Two spring contacts join a toy quadcopter's battery to its circuit board. Design the support that keeps their force off the solder. Datum: the board's underside, z up; y = 0 at the contacts' backs, positive to the tail.

The contacts are strips 6 × 0.3 mm at x ±5, soldered into the board with your part already in place. They hang straight to z −3.2, then slant toward the tail. Their noses, near z −15, press toward the tail with up to 3 N each for as long as a battery is in.

The board is screwed to 3.2 mm posts at (±11.5, −1.2), whose tops are at z −1.2; the 1.4 mm screws pass through the gap. The battery slides in from the tail, its top at z −4.7, and stops with its front at y 2.3. Keep that front from lifting more than about 0.3 mm. We build 200,000 a year.

The spring force tips each contact: its leg pushes forward at z −3.2 and back at the board. With 3 N acting 11.8 mm below the lower support and as little as 2 mm between supports, since the leg bows onto the upper one's lower corner at z −1.2, that is up to about 18 N above and 21 N below. So each leg bears on a wall, 2.1 mm thick, below, and on the edge of a close window above.

The part is a 1.2 mm plate that fills the gap between posts and board, held by the board's own screws through 1.6 mm holes. The windows are 6.1 mm wide and leave 0.02 mm on the strip's tail side. With that gap, a leg soldered in unloaded would bow only about 0.005 mm toward the window's edge under 3 N, and its joint would carry about 17 N. So the contacts are soldered in a jig that clamps the part flat against the board, as the screws don't hold it yet, and holds the noses where the battery does, at y 3.75; the legs then bear on both supports before the solder sets.

Out of the jig the legs straighten, and the part can shift by those 0.02 mm again. So the board's screws are first left loose, a dummy battery is slid in, and only then are they tightened: the noses' push brings the legs back onto both supports. The part's holes leave 0.1 mm round the screws and the board's 1.7 mm holes 0.15 mm, so the part meets the screws first and takes the push, and the board hangs free. If the holes are out of line by more than the 0.05 mm between, the board may meet them first; each joint then carries its nose's own 3 N at most, not 17 N.

A rib on a tongue reaches back over the battery, its lower edge at z −4.45, 0.25 mm above the battery's top. Its tail end slopes up to lead the battery in.

Glass-filled nylon stands the soldering next to it, where ABS would soften, and creeps little under a constant load. It is injection moulded without slides.

CAD program (build123d, mm):

```python
"""Contact block. Lies under the flight board (z = 0) on the two front posts; y from the contacts' backs. Each contact's leg bears on the back wall below and on its window's edge above,
which keeps the spring force off the solder: the contacts are soldered with the block clamped to the board and their noses held at y 3.75, and the board's screws are tightened with a dummy battery in. The skid holds the cartridge's front down."""

import math
from build123d import *

WALL = 1.2  # the plate, and the rib at its lower edge
DRAFT = 1.0
SHUT_DRAFT = 3.0  # not used here: the windows' edges are straight
LEAN, SHUT_LEAN = (math.tan(math.radians(angle)) for angle in (DRAFT, SHUT_DRAFT))
CLEAR_D = 1.6
PACK_AT = (0, -17.5, 7.8)
PACK_H = 14
PACK_PLAY = 0.25
CONTACT_X = 5
CONTACT_Y = -19.8
CONTACT_T = 0.3
CONTACT_W = 6
CONTACT_LEG = 3.2
BLOCK_X, BLOCK_Y, BLOCK_BACK, SKID_L, SKID_RAMP = 13.6, (-3.4, 2), 2.1, 11, 4.5  # the contact block; y from the contacts' backs
BOARD_Z = 26.5
BOARD_SCREWS = [(11.5, -21), (-11.5, -21), (16.1, 3.5), (-16.1, 3.5)]


def box(x0, x1, y0, y1):
    (x0, x1), (y0, y1) = sorted((x0, x1)), sorted((y0, y1))
    return [(x0, y0), (x1, y0), (x1, y1), (x0, y1)]


def inset(points, by):
    """An outline with its sides moved inward."""
    corners = [Vector(*p) for p in points]
    hand = math.copysign(1, sum(a.cross(b).Z for a, b in zip(corners, corners[1:] + corners[:1])))
    moved = []
    for before, here, after in zip(corners[-1:] + corners[:-1], corners, corners[1:] + corners[:1]):
        a, b = (Vector(-way.Y, way.X).normalized() for way in (here - before, after - here))
        moved.append(tuple(here + (a + b) * (hand * by / (1 + a.dot(b))))[:2])
    return moved


def outline(points, blend=0, plane=Plane.XY):
    """A face through points on plane; each corner is blended over that length (one for all, or a list)."""
    corners = [plane.from_local_coords(p) for p in points]
    blends = blend if isinstance(blend, list) else [blend] * len(points)
    ends = []
    for before, here, after, size in zip(corners[-1:] + corners[:-1], corners, corners[1:] + corners[:1], blends):
        start, end = (here + (p - here) * min(size / (p - here).length, 0.46) for p in (before, after))
        ends.append((start, here, end, size))
    edges = []
    for (start, here, end, size), following in zip(ends, ends[1:] + ends[:1]):
        if size:
            edges.append(Edge.make_bezier(start, here, end))
        edges.append(Edge.make_line(end, following[0]))
    return Face(Wire(edges))


def skinned(faces, ruled=True):
    return Solid.make_loft([face.outer_wire() for face in faces], ruled)


def slab(points, z0, z1, blend=0, plane=Plane.XY):
    """A straight prism from z0 to z1."""
    return Solid.extrude(outline(points, blend, plane.offset(z0)), plane.z_dir * (z1 - z0))


def block(points, z0, z1, blend=0, tip=False, plane=Plane.XY, lean=LEAN):
    """A drafted prism that narrows from z0 to z1. points: its outline at z0, or with tip at z1."""
    taper = abs(z1 - z0) * lean
    return skinned([outline(inset(points, by - taper * tip), blend, plane.offset(z)) for z, by in ((z0, 0), (z1, taper))])


def rod(x, y, z0, z1, d, d1=None, plane=Plane.XY):
    """A cylinder from z0 to z1, or a cone that ends at diameter d1."""
    place = Plane(plane.from_local_coords((x, y, z0)), z_dir=plane.z_dir * (z1 - z0))
    return Solid.make_cone(d / 2, d1 / 2, abs(z1 - z0), place) if d1 else Solid.make_cylinder(d / 2, abs(z1 - z0), place)


def pair(*shapes, about=Plane.YZ):
    """Features of one side, with those of the other."""
    return [*shapes, *(shape.mirror(about) for shape in shapes)]


def cut(*shapes):
    add(list(shapes), mode=Mode.SUBTRACT)


(screw_x, screw_y), low = BOARD_SCREWS[0], PACK_AT[2] + PACK_H + PACK_PLAY - BOARD_Z
half = CONTACT_W / 2 + 0.05
with BuildPart() as part:
    add([slab(box(-BLOCK_X, BLOCK_X, *BLOCK_Y), -WALL, 0, 1.5), slab(box(-2, 2, 0, SKID_L), -WALL, 0, 0.8),
         slab(box(-CONTACT_X - half - 0.9, CONTACT_X + half + 0.9, -BLOCK_BACK, 0), -CONTACT_LEG, -WALL)])
    skid = [(-1, -WALL), (-1, low), (SKID_L - SKID_RAMP, low), (SKID_L - 0.5, -WALL - 0.5), (SKID_L - 0.5, -WALL)]
    add(slab(skid, -2, 2, plane=Plane.YZ) & block(box(-WALL / 2, WALL / 2, -0.9, SKID_L + 1), -WALL, low, tip=True))
    cut(*pair(slab(box(CONTACT_X - half, CONTACT_X + half, -1.1, CONTACT_T + 0.02), -WALL, 0), rod(screw_x, screw_y - CONTACT_Y, -WALL, 0, CLEAR_D)))

result = part.part
```
